Upper body of a palm-sized solar toy car; 50,000 a year. Sizes in mm: y from the nose, z from the floor, x from the middle.

- Stands on the chassis deck at z 6.5. A slot 1.8 wide and 2.1 long at y 3.15 locates it, with a round 1.8 socket at y 46.35, in a deck at z 10.7. Both are 2.1 deep.
- Held down at two deck openings, x 9.5 to 11.1 on each side, 4.7 long about y 25.45. The deck is 1.4 thick.
- Clears half-round axle bosses of radius 3.25 about y 14, z 4.05.
- Its rear rim lies in a ledge: z 8 at y 37, 11.3 from y 42.3 to 46; half width 9.9 at y 42, 8.85 at y 46.
- A solar panel, 18 × 30 × 2.3, goes in from above afterwards, in full light. Its underside is centred at y 25.45, z 10.35 and rises 4.5° rearward.
- Stops a 4 mm motor can from lifting: axis y 40.1, z 7.85, x -1.5 to 6.5.
- See-through; fitted and removed by hand; takes 50 N at y 46.35.

It must be see-through and snap on, so it is injection moulded in tinted polycarbonate; clear polystyrene would be too brittle for latches. Walls are about 1.5 mm.

The roof is open over the whole panel. The opening starts 0.1 mm clear on each side and flares by 3 degrees, to about 0.3 mm at the panel. It places the panel, and steel reaches through it to form the latch barbs, so the mould needs no slides.

Two cross-ribbed posts end in squared 1.9 mm pins, whose corners crush in the 1.8 mm sockets. Two latches, 4 mm wide, catch 0.4 mm under the deck. They are only about 3 mm long, so the flank must give as well; this needs a test.

Two feet reach down from the wall behind the panel and lie on the ends of the motor can, so it can neither lift nor rock. The rear rim is blunt and leaves 0.1 mm over its ledge. The tail has five ribs below and shallow flutes above.

The part in FreeCAD (millimetres):

```python
"""Shell."""

import math

import FreeCAD as App
import Part
from FreeCAD import Vector

DRAFT = 1  # degrees, on ribs and pockets
SHUT_OFF = 3  # degrees, in openings where the mould's halves slide on each other
LEAN = 0.03  # draft of the curved flanks, as a slope
WALL = 1.4  # the chassis's deck and skirt
RIB = 1.0
LEAD_IN = 0.3
SILL = 4  # lower edge of the chassis
WAIST = 5  # widest line of the chassis
DECK = 6.5  # the shell stands on it
REAR_DECK = 10.7
LEDGE_Z = 11.3
REBATE = [(33, 8), (37, 8), (42.1, 8.6), (42.3, LEDGE_Z), (46, LEDGE_Z), (47.7, REAR_DECK), (53, REAR_DECK)]  # y, z along the ledge
SEAM = [(33, 12.6), (36, 12.2), (39, 11.2), (42, 9.75), (44, 8.95), (46, 8.7), (49, 8.6), (53, 8.6)]  # y, half width of the rim in it
MARK_DEPTH = 0.1
SHELL_ROWS = [
    (0.1, 0.9, 6.3, 6.7, 0.56), (0.3, 4.5, 6.3, 7.9, 0.56), (1.8, 8, 6.3, 9.2, 0.58), (3.7, 11.1, 6.3, 10.1, 0.6),
    (6.5, 11.7, 6.3, 10.8, 0.62), (11, 12.3, 6.3, 11.5, 0.64), (19, 12.7, 6.3, 12.6, 0.65), (28, 12.8, 6.3, 13.5, 0.66),
    (37, 12.5, 6.3, 14, 0.69), (43, 10.8, 8.5, 14.1, 0.71), (48, 8.6, 10.6, 14, 0.7), (52, 7.4, 11.3, 13.8, 0.68),
    (54.6, 4.3, 12.1, 13.6, 0.64), (55, 0.9, 12.4, 12.9, 0.6)]
SHELL_ROOM_ROWS = [  # leave a wall of 1.5
    (1.8, 0.8, 6.1, 6.6, 0.56), (1.9, 3.9, 6.1, 7.3, 0.55), (3, 7, 6.1, 8.1, 0.6), (4.5, 9.8, 6.1, 8.8, 0.56),
    (6.9, 10.3, 6.1, 9.3, 0.6), (11, 10.9, 6.1, 10, 0.63), (19, 11.2, 6.1, 11.1, 0.66), (28, 11.4, 6.1, 12, 0.68),
    (37, 11, 6.1, 12.5, 0.71), (42.6, 9.3, 8.5, 12.6, 0.72), (47.6, 7.2, 10.5, 12.5, 0.68), (51.3, 6, 11.2, 12.4, 0.64),
    (53.3, 3.3, 11.4, 12.4, 0.7), (53.8, 0.8, 11.5, 12.1, 0.6)]
SEAM_GAP, RIM_GAP = 0.15, 0.1  # between the shell's arches and the chassis; between its rim and the ledge
RIM_FROM = 35  # from this y to the tail the shell's rim is blunt and lies in the ledge
TAIL_EDGE_Y, TAIL_EDGE_Z, TAIL_RISE = 44, 8.8, 15  # the tail's lower edge rises from here, degrees
BARS, BAR_PITCH, BAR_Y, BAR_Z = 5, 2.35, 47.7, 11.3  # tail grille: ribs below, flutes between and beside them above
FLUTE_DEPTH = 0.35
FLUTE_ENDS = [54.2, 53.6, 52.1]  # from the middle outward
WEB_Y, WEB_T = 48.3, 0.6
EJECTOR_D, EJECTORS = 2.6, [(6.3, 6.4), (4.6, 44.6)]  # x, y of the round marks under the roof, on both sides
FAIRING_ROWS = [
    (0, 24, 37.2, 52, 12.1, 0.5, 0.5, 3.8), (7, 24, 37.2, 51.8, 12.1, 0.5, 0.5, 3.8), (12, 23, 37.2, 51.3, 12, 4, 0.5, 3.8),
    (12.9, 30, 37.3, 51.1, 11.9, 2.2, 0.5, 3.8), (14.6, 34, 37.3, 50.9, 11.8, 1, 0.5, 3.8), (17, 37.2, 37.5, 50.5, 11.6, 0.6, 0.5, 3.8),
    (19.1, 37.8, 37.8, 50, 11.4, 0.6, 0.6, 3.8), (20.1, 38.8, 38.8, 49, 10, 1.2, 1.2, 3.8), (20.8, 41.5, 41.5, 46.4, 6.9, 1.3, 1.3, 4.2),
    (20.9, 43.2, 43.2, 44.8, 5.4, 0.4, 0.4, 4.8)]
POSTS = [(3.15, DECK), (46.35, REAR_DECK)]  # y, the deck that each stands on
POST_SPAN = 2.8
PIN_D = 1.9
PIN_FLATS = 1.5
PIN_L = 1.9
LATCH_X, LATCH_W, LATCH_T, LATCH_CATCH, LATCH_GAP = 9.5, 4, 1.1, 0.4, 0.05  # LATCH_X: the deck's edge that it catches
LATCH_ROOT, LATCH_RAMP, LATCH_RELIEF = 8, 1.1, 11.4  # the flank is relieved behind it, out to this x
LATCH_Z = DECK - WALL - LATCH_GAP  # top of its barb
FRONT_Y = 14
REAR_Y = 44
REAR_D = 9.6
REAR_Z = REAR_D / 2
BOSS_R = 3.25
BOSS_HALF = 13.75
PINION_W = 2.5
PINION_CAP = 0.6
CENTRES, MESH_ANGLE = 4.95, 38  # from the rear axle to the motor's axis, which lies ahead of it and above it
PINION_X = -3.2  # its face toward the motor
MOTOR_D = 4
MOTOR_L = 8
MOTOR_E = 3.6
MOTOR_X = PINION_X - PINION_W + PINION_CAP + MOTOR_E  # its front face
MOTOR_Y = REAR_Y - CENTRES * math.cos(math.radians(MESH_ANGLE))
MOTOR_Z = REAR_Z + CENTRES * math.sin(math.radians(MESH_ANGLE))
CLIP_X = MOTOR_X + MOTOR_L / 2
FOOT_INSET = 0.9  # from each end of the can to a foot of the shell that holds it down
BAY_Y = (28.5, 42.3)
PANEL_W = 18
PANEL_L = 30
PANEL_Y, PANEL_Z, PANEL_TILT = 25.45, 10.35, 4.5  # middle of its underside
PANEL_PLAY = 0.1  # at the deck; the draft of the roof's opening brings it to 0.3 at the panel
STRIP_Y, STRIP_HALF, STRIP_DROP = (19, 33.3), 10.3, 2.1  # ribs beside the roof's opening, which guide the panel into it
CORNER_X, CORNER_Y, CORNER_DROP = 8, (9, 11.3), 1.3  # guides round the panel's front corners
BULKHEAD_Y, BULKHEAD_Z = 41.9, 10.4  # back and lower edge of the wall behind the panel
TIE_X, TIE_Y = 8.4, 37.5  # on each side a rib, as deep as the ledge, ties the flank to that wall
OPENING_DROP = 3.3  # the roof's opening reaches so far under the panel
SIDES = (1, -1)


def faired(rows):
    """Twice as many rows, on the smooth curves that the given rows steer."""
    def mix(*shares):
        return tuple(sum(share * row[i] for share, row in shares) for i in range(len(rows[0])))
    out = [rows[0]]
    for a, b, c in zip(rows, rows[1:], rows[2:]):
        out += [mix((1 / 2, a), (1 / 2, b)), mix((1 / 8, a), (3 / 4, b), (1 / 8, c))]
    return out + [mix((1 / 2, rows[-2]), (1 / 2, rows[-1])), rows[-1]]


def bezier(*poles):
    curve = Part.BezierCurve()
    curve.setPoles(list(poles))
    return curve.toShape()


def spline(points):
    curve = Part.BSplineCurve()
    curve.interpolate(points)
    return curve.toShape()


def loft(sections):
    """A smooth solid through closed sections, each given as a list of edges from end to end."""
    return Part.makeLoft([Part.Wire(edges) for edges in sections], True, False, False, 8)


def block(xs, ys, start, end, draft=DRAFT):
    """A box that has its size at the height start and narrows toward the height end (widens, if draft is negative)."""
    less = abs(end - start) * math.tan(math.radians(draft))
    low, high = (0, less) if end > start else (less, 0)
    (x1, x2), (y1, y2) = sorted(xs), sorted(ys)
    # a wedge tapers along y, so it is drawn lying down
    wedge = Part.makeWedge(x1 + low, min(start, end), -y2 + low, -y2 + high, x1 + high,
                           x2 - low, max(start, end), -y1 - low, -y1 - high, x2 - high)
    return wedge.rotated(Vector(0, 0, 0), Vector(1, 0, 0), 90)


def about(middle, width):
    return middle - width / 2, middle + width / 2


def across(outline, xs):
    """A (y, z) outline drawn across the car, from one x to the other."""
    points = [Vector(min(xs), y, z) for y, z in outline]
    return Part.Face(Part.makePolygon(points + points[:1])).extrude(Vector(max(xs) - min(xs), 0, 0))


def along(outline, ys):
    """An (x, z) outline drawn along the car, from one y to the other."""
    points = [Vector(x, min(ys), z) for x, z in outline]
    return Part.Face(Part.makePolygon(points + points[:1])).extrude(Vector(0, max(ys) - min(ys), 0))


def over_rebate(lift):
    """All that lies above the fairing's ledge, raised by lift."""
    return across([*[(y, z + lift) for y, z in REBATE], (REBATE[-1][0], 16), (REBATE[0][0], 16)], (-20, 20))


def seam(grow, draft):
    """The outline of the shell's rim in the fairing, grown, as an upright prism that widens upward by draft."""
    sections = []
    for rise in (-6, 6):
        more = grow + rise * math.tan(math.radians(draft))
        right, left = [[Vector(side * (half + more), y, REAR_DECK + rise) for y, half in SEAM] for side in SIDES]
        sections.append([spline(right), Part.makeLine(right[-1], left[-1]), spline(left[::-1]), Part.makeLine(left[0], right[0])])
    return loft(sections)


def canopy(rows, foot):
    """The shell's form: arches lofted from nose to tail, with flanks that run down to the height foot."""
    sections = []
    for y, half, base, top, full in faired(rows):
        rise, spread = full * (top - base), half + LEAN * (base - foot)
        right, left = [[Vector(side * spread, y, foot), Vector(side * half, y, base), Vector(side * (half - LEAN * rise), y, base + rise),
                        Vector(side * half * full, y, top), Vector(0, y, top)] for side in SIDES]
        sections.append([Part.makeLine(right[0], right[1]), bezier(*right[1:]), bezier(*left[:0:-1]),
                         Part.makeLine(left[1], left[0]), Part.makeLine(left[0], right[0])])
    return loft(sections)


def fairing(rows):
    """Both wheel fairings as one arch, lofted from tip to tip."""
    sections = []
    for x, toe, front, rear, top, toe_tuck, rear_tuck, under in faired([(-row[0], *row[1:]) for row in rows[:0:-1]] + rows):
        crest, half, high, knee = (front + rear) / 2, (rear - front) / 2, top - WAIST, under + 0.3 * (WAIST - under)
        curves = [
            [(toe + toe_tuck, under), (toe + 0.05 * toe_tuck, knee), (toe, WAIST)],
            [(toe, WAIST), (toe + 0.01 * high, WAIST + 0.24 * high), (front + 0.02 * half, WAIST + 0.2 * high),
             (front + 0.14 * half, WAIST + 0.68 * high), (crest - 0.42 * half, top), (crest, top)],
            [(crest, top), (crest + 0.55 * half, top), (rear - 0.02 * high, WAIST + 0.58 * high), (rear, WAIST)],
            [(rear, WAIST), (rear - 0.05 * rear_tuck, knee), (rear - rear_tuck, under)],
            [(rear - rear_tuck, under), (toe + toe_tuck, under)]]
        sections.append([bezier(*[Vector(x, y, z) for y, z in poles]) for poles in curves])
    return loft(sections)


def tunnel(radius, half):
    """The half-round arch over the front axle, whose ends are the two bosses."""
    body = Part.makeCylinder(radius, 2 * half, Vector(half, FRONT_Y, SILL + 0.05), Vector(-1, 0, 0))
    return body.common(block((-half, half), about(FRONT_Y, 3 * radius), SILL - 1, SILL + 2 * radius))


fairing_skin = fairing(FAIRING_ROWS)
shell_skin = canopy(SHELL_ROWS, DECK - 1)
shell_room = canopy(SHELL_ROOM_ROWS, DECK - 1.5)


def shell_underside():
    """All that lies below the shell's rim: deck, front bosses, fairing with its ledge, and the air under the tail."""
    tail = TAIL_EDGE_Z + (80 - TAIL_EDGE_Y) * math.tan(math.radians(TAIL_RISE))
    under = across([(-25, -20), (80, -20), (80, tail), (TAIL_EDGE_Y, TAIL_EDGE_Z), (TAIL_EDGE_Y, DECK), (-25, DECK)], (-35, 35))
    arches = fairing_skin.translated(Vector(0, -SEAM_GAP / 2, SEAM_GAP))
    arches = arches.cut(over_rebate(RIM_GAP).translated(Vector(0, -SEAM_GAP, 0)))
    return under.fuse(arches).fuse(tunnel(BOSS_R + SEAM_GAP, BOSS_HALF + 1))


def shell_body():
    """The shell's form, with its flanks cut back to a blunt rim where they sink into the fairing."""
    rear = Part.makeBox(60, 40, 40, Vector(-30, RIM_FROM, -10))
    return shell_skin.cut(over_rebate(-1).cut(seam(0, -DRAFT / 2)).common(rear))


def over_panel(drop):
    """All that lies above the panel's sloping underside, lowered by drop."""
    space = Part.makeBox(60, 80, 30, Vector(-30, PANEL_Y - 40, PANEL_Z - drop))
    return space.rotated(Vector(0, PANEL_Y, PANEL_Z), Vector(1, 0, 0), PANEL_TILT)


def above(drop, xs, ys, radius=0):
    """An upright prism that stands on a sloping plane, which lies by drop under the panel."""
    prism = Part.makeBox(abs(xs[1] - xs[0]), abs(ys[1] - ys[0]), 20, Vector(min(xs), min(ys), 0))
    if radius:
        prism = prism.makeFillet(radius, [e for e in prism.Edges if e.BoundBox.ZLength > 19])
    return prism.common(over_panel(drop))


def bar_xs():
    return [(k - (BARS - 1) / 2) * BAR_PITCH for k in range(BARS)]


def shell_fittings():
    """What hangs under the roof: the guides of the panel, the roots of the latches, the wall behind the panel with its ties, and the ribs of the tail."""
    strips = above(STRIP_DROP, about(0, 2 * STRIP_HALF), STRIP_Y, RIB)
    corners = [above(CORNER_DROP, (side * CORNER_X, side * STRIP_HALF), CORNER_Y) for side in SIDES]
    roots = [block((side * LATCH_X, side * LATCH_RELIEF), about(PANEL_Y, LATCH_W + 0.6), LATCH_ROOT, 12, -DRAFT) for side in SIDES]
    bulkhead = block(about(0, 24), (BULKHEAD_Y - 2, BULKHEAD_Y), BULKHEAD_Z, 15, -DRAFT / 2)
    ties = [block((side * TIE_X, side * 11), (TIE_Y, BAY_Y[1]), DECK + 1, 15, -DRAFT / 2) for side in SIDES]
    bars = [block(about(x, RIB), (BAR_Y, 56), BAR_Z, 15, -DRAFT) for x in bar_xs()]
    webs = [block(about(side * 1.5 * BAR_PITCH, BAR_PITCH), about(WEB_Y, WEB_T), BAR_Z + 0.3, 15, -DRAFT) for side in SIDES]
    return [strips, *corners, *roots, bulkhead, *ties, *bars, *webs]


def shell_hollow():
    marks = Part.makeCompound([Part.makeCylinder(EJECTOR_D / 2, 8, Vector(side * x, y, DECK + 1))
                               for x, y in EJECTORS for side in SIDES])
    marks = marks.common(shell_room.translated(Vector(0, 0, MARK_DEPTH)))
    relief = block(about(0, 2 * LATCH_RELIEF), about(PANEL_Y, LATCH_W + 0.6), LATCH_ROOT, DECK - 0.5, -2 * DRAFT)
    return shell_room.fuse(marks).cut(shell_fittings()).fuse(relief)


def latch_lane():
    """The width of both latches, which grows upward."""
    upper = block(about(0, 40), about(PANEL_Y, LATCH_W), LATCH_Z, 16, -SHUT_OFF)
    return upper.fuse(block(about(0, 40), about(PANEL_Y, LATCH_W), LATCH_Z, 1)).removeSplitter()


def panel_opening():
    """The roof is open over the whole panel. Between the latches the opening goes on down to their barbs."""
    xs, ys = about(0, PANEL_W + 2 * PANEL_PLAY), about(PANEL_Y, PANEL_L + 2 * PANEL_PLAY)
    opening = block(xs, ys, DECK, 18, -SHUT_OFF).common(over_panel(OPENING_DROP))
    between = block(about(0, 2 * (LATCH_X + LATCH_GAP)), (0, 55), LATCH_Z, 15, -DRAFT / 2).common(latch_lane())
    return opening.fuse(between).removeSplitter()


def latch(side):
    """Its barb points inward, under the deck. A fingernail from below pushes it free."""
    face, tip, foot = LATCH_X + LATCH_GAP, LATCH_X - LATCH_CATCH, LATCH_Z - LATCH_RAMP
    outline = [(face - 0.1, LATCH_ROOT + 0.5), (face - 0.1, LATCH_Z), (tip, LATCH_Z), (tip, LATCH_Z - 0.2), (face + 0.1, foot),
               (face + LATCH_T - 0.05, foot), (face + LATCH_T, LATCH_ROOT + 0.5)]
    return along([(side * x, z) for x, z in outline], about(PANEL_Y, 2 * LATCH_W)).common(latch_lane())


def motor_foot(x):
    """Reaches down from the wall behind the panel and lies on the motor's can, so that the pinion can't leave its mesh."""
    foot = block(about(x, RIB), (MOTOR_Y, BULKHEAD_Y - 0.05), MOTOR_Z + 1.3, REAR_DECK + 0.5, -DRAFT)
    return foot.cut(Part.makeCylinder(MOTOR_D / 2, 3 * RIB, Vector(x + 1.5 * RIB, MOTOR_Y, MOTOR_Z), Vector(-1, 0, 0)))


def shell_legs():
    """The latches, which reach below the shell's rim, and the feet that lie on the motor."""
    return [*[latch(side) for side in SIDES], *[motor_foot(CLIP_X + side * (MOTOR_L / 2 - FOOT_INSET)) for side in SIDES]]


def tail_flutes():
    flutes = []
    for k, end in enumerate(FLUTE_ENDS):
        for side in SIDES:
            flutes.append(block(about(side * (k + 0.5) * BAR_PITCH, BAR_PITCH - RIB), (BAR_Y, end), BAR_Z, 15, 0))
    return Part.makeCompound(flutes).cut(shell_skin.translated(Vector(0, 0, -FLUTE_DEPTH)))


def post(y, z):
    """A cross of ribs that stands on the deck at height z, with its pin below."""
    cross = block(about(0, POST_SPAN), about(y, RIB), z, z + 5, -DRAFT)
    cross = cross.fuse(block(about(0, RIB), about(y, POST_SPAN), z, z + 5, -DRAFT))
    pin = Part.makeCylinder(PIN_D / 2, PIN_L + 0.5, Vector(0, y, z - PIN_L))
    pin = pin.common(Part.makeBox(PIN_FLATS, PIN_FLATS, PIN_L + 0.5, Vector(-PIN_FLATS / 2, y - PIN_FLATS / 2, z - PIN_L)))
    pin = pin.common(Part.makeCone(PIN_D / 2 - LEAD_IN, PIN_D / 2 - LEAD_IN + 8, 10, Vector(0, y, z - PIN_L)))  # lead-in
    return cross.fuse(pin.rotated(Vector(0, y, 0), Vector(0, 0, 1), 45)).removeSplitter()


def make_shell():
    in_wall = shell_skin.translated(Vector(0, 0, -0.5))
    shell = shell_body()
    shell = shell.cut(shell_hollow())
    shell = shell.cut(shell_underside())
    shell = shell.fuse(shell_legs())
    shell = shell.cut(panel_opening())
    shell = shell.cut(tail_flutes())
    for y, z in POSTS:
        shell = shell.fuse(post(y, z).cut(block((-3, 3), about(y, 6), z + 0.3, 20, 0).cut(in_wall)))
    return shell.removeSplitter()


result = make_shell()
Part.show(result)
```
